This part carries a spinning laser rangefinder on a household robot and turns it at 330 rpm. Heights are from the floor, on the rotor's axis.

- It sits in a 6804 bearing (bore 20, z 54 to 61), bonded in.
- A receiving coil, 16 outside and 6 long, is bonded inside it at z 55, round a fixed coil of 12. Data light passes down the axis, so the middle stays open.
- A round belt of 1.5 runs at z 66.5 from a pulley of 5 mm effective radius, on a 2,000 rpm motor.
- The 28 g rangefinder stands at z 65.5 on two M2 screws at (±14, −6) and looks toward +y.
- The head cover, radius 32 with its rim at z 67.5, takes three 2.2 screws at radius 21.5, at 30°, 150° and 270°.
- A slotted optical sensor at (0, 26), gap 2.4, open from z 58 to 61.3, must read speed and a zero mark.

Stay within radius 34. 100,000 a year.

The speeds ask for 6:1. With 5 mm at the motor, the belt's centre must run at 30 mm, so the drum's radius is 30 − 0.75 = 29.25 mm. The drum is only 2 mm high. The flange below it and the head cover's rim above keep the belt on.

One ABS moulding does the rest. A hollow hub goes down through the bearing and takes the coil in its 16 mm bore. Only its top 2.9 mm is a close land, 19.86 across, which centres it and leaves a film for the adhesive. Below that it tapers, so it enters easily. A shoulder rests on the inner ring.

Fifteen teeth hang under the flange at radius 26, each 1.3 thick in the sensor's 2.4 gap. Fourteen are 4.5 wide and one is 2. The narrow one stands at +y and so marks the direction of the beam. The teeth end at z 59, 1 mm above the slot's floor. The mould parts at the flange, clear of the belt.

The model, in FreeCAD:

```python
"""Laser rotor. Its one narrow tooth passes the index sensor when the beam points ahead."""

import math
import FreeCAD as App
import Part
from FreeCAD import Vector

DRAFT = 0.6
LAND = 2.9
SMALL_CLEAR = 2.4
BEARING_Z = 54
ROTOR_Z = 63.5
HEAD_Z = 67.5
HEAD_R = 32
DRUM_R = 29.25
HEAD_SCREW_R = 21.5
HEAD_SCREW_ANGLES = (30, 150, 270)
INDEX_R = 26
INDEX_TEETH = 15
RANGER_Y = -6
RANGER_SCREW_X = 14
INDEX_TOOTH = 4.5
ZERO_TOOTH = 2
PLATE = 2


def polar(radius, angle):
    return radius * math.cos(math.radians(angle)), radius * math.sin(math.radians(angle))


def spin(*points):
    """A profile in r and z, revolved about the upright axis."""
    corners = [Vector(r, 0, z) for r, z in points]
    profile = Part.Face(Part.makePolygon(corners + corners[:1]))
    return profile.revolve(Vector(0, 0, 0), Vector(0, 0, 1), 360)


def tooth(width, angle, depth=1.3, height=4.5):
    """An index tooth below the plate; its sides lean in by the draft on the way down."""
    lean = height * math.tan(math.radians(DRAFT))
    x, y0, y1 = width / 2, INDEX_R - depth / 2, INDEX_R + depth / 2
    # The wedge tapers along its y, which is then turned to point down
    solid = Part.makeWedge(-x, 0, y0, y0 + lean, -x + lean,
                           x, height, y1, y1 - lean, x - lean)
    solid.Placement = App.Placement(Vector(0, 0, ROTOR_Z), App.Rotation(Vector(1, 0, 0), -90))
    solid.rotate(Vector(0, 0, 0), Vector(0, 0, 1), angle)
    return solid


def bore(d, centres, z0, z1):
    """Plain holes."""
    return [Part.makeCylinder(d / 2, z1 - z0, Vector(x, y, z0)) for x, y in centres]


rotor = spin((8, BEARING_Z), (9.5, BEARING_Z), (9.7, BEARING_Z + 6.7 - LAND), (9.93, BEARING_Z + 7 - LAND),
             (9.93, BEARING_Z + 7), (11.3, BEARING_Z + 7), (11.5, ROTOR_Z), (HEAD_R - 0.5, ROTOR_Z),
             (HEAD_R - 0.5, ROTOR_Z + 1.6), (DRUM_R, ROTOR_Z + PLATE), (DRUM_R, HEAD_Z), (DRUM_R - 1.6, HEAD_Z),
             (DRUM_R - 1.6, ROTOR_Z + PLATE), (8.15, ROTOR_Z + PLATE))
rotor = rotor.fuse([tooth(INDEX_TOOTH if k else ZERO_TOOTH, k * 360 / INDEX_TEETH) for k in range(INDEX_TEETH)])

holes = bore(SMALL_CLEAR, [polar(HEAD_SCREW_R, a) for a in HEAD_SCREW_ANGLES], ROTOR_Z, HEAD_Z)
holes += bore(2.2, [(RANGER_SCREW_X, RANGER_Y), (-RANGER_SCREW_X, RANGER_Y)], ROTOR_Z, HEAD_Z)

result = rotor.cut(holes).removeSplitter()
Part.show(result)
```
